Hold a camera's microphone at the left side of a small drone. The only support is a 4 mm metal post at (21.2, -12.65) from the aircraft's centre, open from above. A collar already on it ends 5.5 mm above the deck. Next to it, at (18.6, -7.9), a slot of 1.2 mm across by 2.2 mm fore and aft opens upwards at 4.3 mm and is 1.6 mm deep; use it to stop rotation. The microphone weighs 0.2 g and comes on a flex 4.6 mm wide, which hangs from above against a flat face at x = 23, centred on y = -4.2, and is glued there between about 10 and 15 mm above the deck. Expect vibration, damp and 70 °C in storage. 300 a year.

The load is next to nothing, so this is a light print in PETG: a sleeve with two thin fins. The top is flush at 15.7 mm, so the piece prints upside down on that edge with the sleeve upright.

The sleeve stands on the collar and is 10.2 mm long, which keeps the bracket straight. It is reamed to 3.98 mm, a lighter fit than nylon would get, since PETG grows less in damp and bears less stretching. A short land at each end does the gripping.

The outer fin, 1.1 mm thick, has its inner face at x = 23 for the flex. It runs back to y = -1, so the whole width of the flex lies on it.

The inner fin is 1 mm thick. Its tab drops 1.4 mm into the slot, with 0.1 mm of play on each flat side and 0.2 mm at each end, and keeps the microphone from swinging round the post.

CAD program (build123d, mm):

```python
"""Microphone bracket. Its sleeve stands on the collar that is already on the post."""

from math import acos, sin, tan
from build123d import *

HEAD_H = 2
BOTTOM_T = 1.5
ARM_T = 4
MIDDLE_T = 2
BOTTOM_Z = HEAD_H
ARM_Z = BOTTOM_Z + BOTTOM_T
MIDDLE_Z = ARM_Z + ARM_T
DECK_Z = MIDDLE_Z + MIDDLE_T
SLEEVE_BORE, SLEEVE_RELIEF, SLEEVE_LAND, SLEEVE_LEAD = 3.96, 4.3, 1.8, 0.4
BRACKET_BORE = 3.98  # the sleeve in PETG, which grows less and bears less
STACK = 25.5
STACK_Y = 25.4
POST_X, POST_Y = 21.2, STACK_Y - STACK / 2
SIDES = (1, -1)
MID_POSTS = [(s * POST_X, e * POST_Y) for s in SIDES for e in SIDES]
SLEEVE_D, SLEEVE_H, WEB_H = 6, 5.5, 4.3
MIC_KEY, MIC_KEY_AT = (1, 1.8, 1.4), (18.6, -7.9)  # the tab that stops rotation, and the middle of its slot
MIC_X = 23
MIC_Y = (-9.6, -1)
MIC_TOP = 25.2
UP = (Align.CENTER, Align.CENTER, Align.MIN)


def outline(corners):
    """A face within (x, y, radius) corners."""
    bends = []
    for before, (x, y, radius), after in zip(corners[-1:] + corners[:-1], corners, corners[1:] + corners[:1]):
        tip = Vector(x, y)
        a, b = (Vector(*before[:2]) - tip).normalized(), (Vector(*after[:2]) - tip).normalized()
        half = acos(max(-1, a.dot(b))) / 2
        run = radius / tan(half)
        bends.append((tip + a * run, tip + (a + b).normalized() * (radius / sin(half) - radius), tip + b * run) if radius else (tip, None, tip))
    with BuildSketch() as sketch:
        with BuildLine():
            for (start, middle, end), following in zip(bends, bends[1:] + bends[:1]):
                if middle is not None:
                    ThreePointArc(start, middle, end)
                Line(end, following[0])
        make_face()
    face = sketch.face()
    return face if face.normal_at().Z > 0 else -face


def lathe(points):
    """The half section (radius, height) of a round piece."""
    with BuildSketch(Plane.XZ) as sketch:
        Polygon(*points, align=None)
    return sketch.sketch


def sleeve_core(length, bore=SLEEVE_BORE):
    """What a sleeve's bore takes away, from its lower mouth up."""
    land, relief, taper = bore / 2, SLEEVE_RELIEF / 2, 0.3
    with BuildPart() as core:
        revolve(lathe([(0, 0), (land + SLEEVE_LEAD, 0), (land, SLEEVE_LEAD), (land, SLEEVE_LAND), (relief, SLEEVE_LAND + taper), (relief, length - SLEEVE_LAND - taper),
                       (land, length - SLEEVE_LAND), (land, length), (0, length)]))
    return core.part


(x, y), top = MID_POSTS[1], MIC_TOP - DECK_Z
key_y, key_z = (MIC_KEY_AT[1] - MIC_KEY[1] / 2, MIC_KEY_AT[1] + MIC_KEY[1] / 2), WEB_H - MIC_KEY[2]
with BuildPart() as bracket:
    with Locations((x, y, SLEEVE_H)):
        Cylinder(SLEEVE_D / 2, top - SLEEVE_H, align=UP)
    with BuildSketch(Plane.YZ.offset(MIC_X)):
        add(outline([(y + 0.6, top, 0), (y + 0.6, SLEEVE_H, 0), (MIC_Y[0] + 0.8, SLEEVE_H, 0), (MIC_Y[0] + 0.8, 0.2, 0.5), (MIC_Y[1], 0.2, 0.5), (MIC_Y[1], top, 0)]))
    extrude(amount=1.1)
    with BuildSketch(Plane.YZ.offset(MIC_KEY_AT[0])):
        add(outline([(y + 1, top, 0), (y + 1, SLEEVE_H, 0), (key_y[0], SLEEVE_H, 0), (key_y[0], key_z, 0.4), (key_y[1], key_z, 0.4), (key_y[1], top, 0)]))
    extrude(amount=MIC_KEY[0] / 2, both=True)
    with Locations((x, y, SLEEVE_H)):
        add(sleeve_core(top - SLEEVE_H, BRACKET_BORE), mode=Mode.SUBTRACT)

result = bracket.part
```
